The white tower of a benchtop machine is a U-shaped shell of 1.2 mm steel sheet, 560 mm wide outside and 276.2 mm deep, open at the top and front. This piece closes the top, and also the upper band of the front.

Heights count from the shell's top edge. The front jambs end 101.8 mm below it, and the new front band must come down to there, flush with the shell's front. The shell's side walls continue past that height, up to the top edge, but there their front edges stand 2.5 mm behind the shell's front. Behind the band a lift works; below it, storage racks turn past, their tops 144 mm down. People reach in under the lower edge when they load the machine. The joint to the shell is permanent and the tower is painted afterwards as one unit. It carries no load. Quantity: 100 a year.

Top and front band are one sheet with one bend between them, so no seam shows on the front edge. It is 1.2 mm steel, the same as the shell, which suits welding and painting them together. At this volume laser and press brake need no tooling of their own.

The top is 560 x 276.2 mm and lies on the shell's edge, flush along all sides. Only the cap's square corners stand out, by 1 mm, over the shell's bent ones, which have a radius of 2.4 mm: the top's two at the rear, and the band's two over the jambs. They are ground to match after welding. The front drops 103 mm from the outer top face, which is 101.8 mm from the shell's edge. That leaves about 42 mm over the turning racks.

A raw sheet edge 560 mm long would be sharp to a hand and would flutter. I turn it inward as a 15 mm lip, which makes it blunt and stiff. A hand drawn back out would catch on the lip's own edge if that were square, so it is rounded to 0.5 mm, above and below, before welding. Of the 1.2 mm sheet, 0.2 mm stays flat between the two. The lip has to pass between the shell's side walls, so its ends are cut back by 2 mm each. With 1.2 mm walls, 0.8 mm of room remains at each end.

Three kinds of opening are left for the weld to close. Between the band's back and the front edge of each side wall stands a slit of 2.5 - 1.2 = 1.3 mm, and the cuts at the lip's ends also take a notch 2 mm wide and 2.5 mm high out of the band's lower corners. And as the bend between band and lip is round, 2.4 mm outside, a groove stays open along the top of each jamb, 2.4 mm high in front and 0.3 mm at the back of the jamb's sheet. All need filler rod, the slits and notches with a copper bar behind, and are ground flush before painting.

The part in CadQuery (millimetres):

```python
"""Tower cap, placed as in the machine: x = 0 is the tower's middle, its front lies on y = 145, and the shell's top edge, from which the brief counts, on z = 966.8."""

import cadquery as cq

BASE_X = 280
REAR = 420
TOWER_T = 1.2
TOWER_Y = 145
TOWER_TOP = 968
HEADER_Z = 865
HEADER_LIP = 15
LIP_EDGE_R = 0.5
TOWER_REAR = REAR + TOWER_T

t = TOWER_T
bend = 2 * t  # outside radius of the folds
lip_end = TOWER_Y + HEADER_LIP

cap = (
    cq.Workplane("YZ")
    .moveTo(TOWER_REAR, TOWER_TOP)
    .lineTo(TOWER_Y + bend, TOWER_TOP)
    .tangentArcPoint((TOWER_Y, TOWER_TOP - bend), relative=False)
    .lineTo(TOWER_Y, HEADER_Z + bend)
    .tangentArcPoint((TOWER_Y + bend, HEADER_Z), relative=False)
    .lineTo(lip_end, HEADER_Z)
    .lineTo(lip_end, HEADER_Z + t)
    .lineTo(TOWER_Y + bend, HEADER_Z + t)
    .tangentArcPoint((TOWER_Y + t, HEADER_Z + bend), relative=False)
    .lineTo(TOWER_Y + t, TOWER_TOP - bend)
    .tangentArcPoint((TOWER_Y + bend, TOWER_TOP - t), relative=False)
    .lineTo(TOWER_REAR, TOWER_TOP - t)
    .close()
    .extrude(BASE_X, both=True)
)

# the lip goes between the side walls
side_gaps = (
    cq.Workplane("XY", origin=(0, TOWER_Y + HEADER_LIP / 2, HEADER_Z))
    .pushPoints([(-(BASE_X - 1), 0), (BASE_X - 1, 0)])
    .rect(2, HEADER_LIP)
    .extrude(2 * t + 0.1)
)
cap = cap.cut(side_gaps)

# a hand drawn back out meets the lip's own edge
cap = cap.edges("|X").filter(lambda e: abs(e.Center().y - lip_end) < 0.01).fillet(LIP_EDGE_R)

result = cap
```
